Vibration and passing sleeves work mains plugs out of a rack power strip. This swinging part keeps two neighbouring plugs in, and 21,000 are needed a year. Take its hinge axis as datum. The plugs stand 25 mm apart along it, in a row 20 mm to its side. Their bodies are up to 21.5 mm thick and their backs lie up to 77 mm above the axis; the boots behind them are 11 to 14 mm thick. The hinge is a folded sheet corner with two slots, 3 mm wide and 48 mm apart, and a narrow covered space along the fold. The wall's outer face lies 2 mm outside the axis and its top edge 42 mm above. The next such part follows at 50 mm. It must be worked with one hand and less than 30 N, and needn't withstand a hard pull on the cord.

Two 21.5 mm plugs at 25 mm pitch span 46.5 mm, and the next part begins at 50 mm. Only a thin wire fits in what is left. With 1.6 mm wire and legs 48.2 mm apart between centres, there are 46.6 mm inside and 49.8 mm outside.

Stainless spring steel 301 lets the wire snap over the boots and return. Two notches in the top narrow to about 10.2 mm clear at their mouths, so an 11 mm boot clicks in. The 14 mm boot sets their size behind the mouths. Between wire centres they are 24.5 mm deep and 19 mm wide at the closed end, which makes room for 14.4 mm where the boot stands and leaves 0.7 mm between it and the closed end. A notch 23.5 mm deep and 15.5 mm wide has room for only 12.4 mm there, 1.6 mm too little, and its closed end lies 0.3 mm too near. The crossing wire runs 78 mm above the axis, 0.2 mm behind the tallest plug.

Each foot leans out through its slot at 45 degrees and ends in a 12 mm pivot along the axis, too long to slip back through 3 mm. Upright, the knees rest on the wall's edge.

All bends share one 2.4 mm centreline radius, so a CNC wire bender makes the part without a special tool. The hand force is to be tested.

CAD program (CadQuery, mm):

```python
"""Retainer."""

import cadquery as cq

T = 1
BEND_R = 1
WIDTH = 44
PITCH = 25
WIRE_D, WIRE_R = 1.6, 2.4
BAIL_W, KNEE_H, BAIL_H, SHOULDER, REACH = 48.2, 43, 78, 25, 36
NOTCH_DEEP, NOTCH_MOUTH, NOTCH_END = 24.5, 11, 19  # the mouth holds a boot of 11, and one of 14 has room behind it
FOOT = 3.5  # it rises through the wall at 45 degrees
PIVOT_L = 12
PIVOT_X = WIDTH / 2 - T - BEND_R
KNEE_OUT = WIDTH / 2 + WIRE_D / 2 - PIVOT_X  # upright, the knees lie on the wall's edge


def retainer_corners():
    """From one pivot end up the leg, round both cord notches and down to the other."""
    leg = BAIL_W / 2
    half = [(0, leg - PIVOT_L, 0), (0, leg, 0), (FOOT, leg, FOOT), (KNEE_OUT, leg, KNEE_H), (-SHOULDER, leg, BAIL_H), (-REACH, leg, BAIL_H)]
    for x, y in ((0, NOTCH_MOUTH), (NOTCH_DEEP, NOTCH_END), (NOTCH_DEEP, -NOTCH_END), (0, -NOTCH_MOUTH)):
        half.append((x - REACH, (PITCH + y) / 2, BAIL_H))
    return half + [(x, -y, z) for x, y, z in half[::-1]]


corners = retainer_corners()
path = cq.Wire.makePolygon([cq.Vector(*p) for p in corners]).fillet(WIRE_R)

result = cq.Workplane("ZX", origin=corners[0]).circle(WIRE_D / 2).sweep(path)
```
